- Closes the underside of a hexacopter's hub and carries its power gear. Datum: hub centre, 0° along an arm.
- Twelve-sided hub wall standing on it: 2 mm aluminium sheet, 650 mm over the six wide faces (at 30°, 90° and so on), 716 mm over the six narrow ones, outside corners R5.
- Six contactors at radius 228, on the wide faces' directions: two M5 fixings each, 36 mm either side of the radius.
- Six deck posts: M5, radius 190, at −14° and every 60°.
- Two converters at radius 265, at 0° and 180°: M4 fixings 50 mm either side.
- Busbar carrier: M4, radius 139, at 42°, 162° and 282°.
- Key switch and vent: 22.3 mm panel holes, radius 300, at 240° and 60°.
- Load: about 6 kg of equipment at 2.7 g. Spray comes from below.
- 30 a year.

The floor is a flat plate with 25 fixings, and the load is small: 6 kg at 2.7 g is 160 N, spread over the whole hub. I laser cut it from 2.5 mm 5052-H32, which welds to the sheet wall and needs no heat treatment afterwards.

Screws from below would leave 25 places for spray to enter. The holes are therefore drilled at 5 and 4 mm for studs pressed in flush, and all nuts go on from inside. Only the two 22.3 mm panel holes stay open, and the switch and the vent fill them.

The outline follows the twelve-sided wall but lies 0.5 mm inside its outer face. The wall still stands on the plate, and the small step gives the outside weld a corner to fill. The plate's corners have the wall's 5 mm radius, so that step runs on round the bends.

The model, in CadQuery:

```python
"""Hub floor."""

from math import cos, radians, sin
import cadquery as cq

ARM_ANGLES = [60 * k for k in range(6)]
HUB_FLAT = 325
HUB_CORNER = 358
HUB_WALL, HUB_BEND_R, FLOOR_T = 2, 3, 2.5
PANEL_HOLE = 22.3
BUS_FIX_ANGLES = (42, 78, 42)
CARRIER_SCREW_R = 139
CONTACTOR_R, CONTACTOR_SCREW_Y, CONVERTER_R, CONVERTER_SCREW_Y, KEY_R = 228, 36, 265, 50, 300
KEY_ANGLE, VENT_ANGLE, CONVERTER_ANGLES = 240, 60, (0, 180)
POST_R = 190
POST_ANGLE = -14


def polar(r, angle):
    return r * cos(radians(angle)), r * sin(radians(angle))


def turned(x, y, angle):
    c, s = polar(1, angle)
    return x * c - y * s, x * s + y * c


def hub_corners(inset):
    """The twelve corners of the hub: narrow faces across the arms' directions, wide ones between them."""
    reach = HUB_CORNER - inset
    half = 2 * (HUB_FLAT - inset - reach * cos(radians(30)))
    return [turned(reach, s * half, a) for a in ARM_ANGLES for s in (-1, 1)]


def pairs(radius, half, angles):
    """Two places across each of these directions."""
    return [turned(radius, s * half, a) for a in angles for s in (1, -1)]


def floor_studs():
    """Flush studs leave no open hole in the floor: for each kind, its size and its places."""
    return {"Contactor stud": (5, pairs(CONTACTOR_R, CONTACTOR_SCREW_Y, [a + 30 for a in ARM_ANGLES])),
            "Post stud": (5, [polar(POST_R, a + POST_ANGLE) for a in ARM_ANGLES]),
            "Converter stud": (4, pairs(CONVERTER_R, CONVERTER_SCREW_Y, CONVERTER_ANGLES)),
            "Carrier stud": (4, carrier_studs())}


def hub_floor_blank(thickness):
    return (
        cq.Workplane("XY")
        .polyline(hub_corners(HUB_WALL / 4)).close()
        .extrude(thickness)
        .edges("|Z").fillet(HUB_BEND_R + HUB_WALL)
        .faces(">Z").workplane(origin=(0, 0, 0))
        .pushPoints([polar(KEY_R, KEY_ANGLE), polar(KEY_R, VENT_ANGLE)])
        .hole(PANEL_HOLE)
    )


def carrier_studs():
    return [polar(CARRIER_SCREW_R, BUS_FIX_ANGLES[2] + a) for a in ARM_ANGLES[::2]]


plate = hub_floor_blank(FLOOR_T)
for size, spots in floor_studs().values():
    plate = plate.faces(">Z").workplane(origin=(0, 0, 0)).pushPoints(spots).hole(size)

result = plate
```
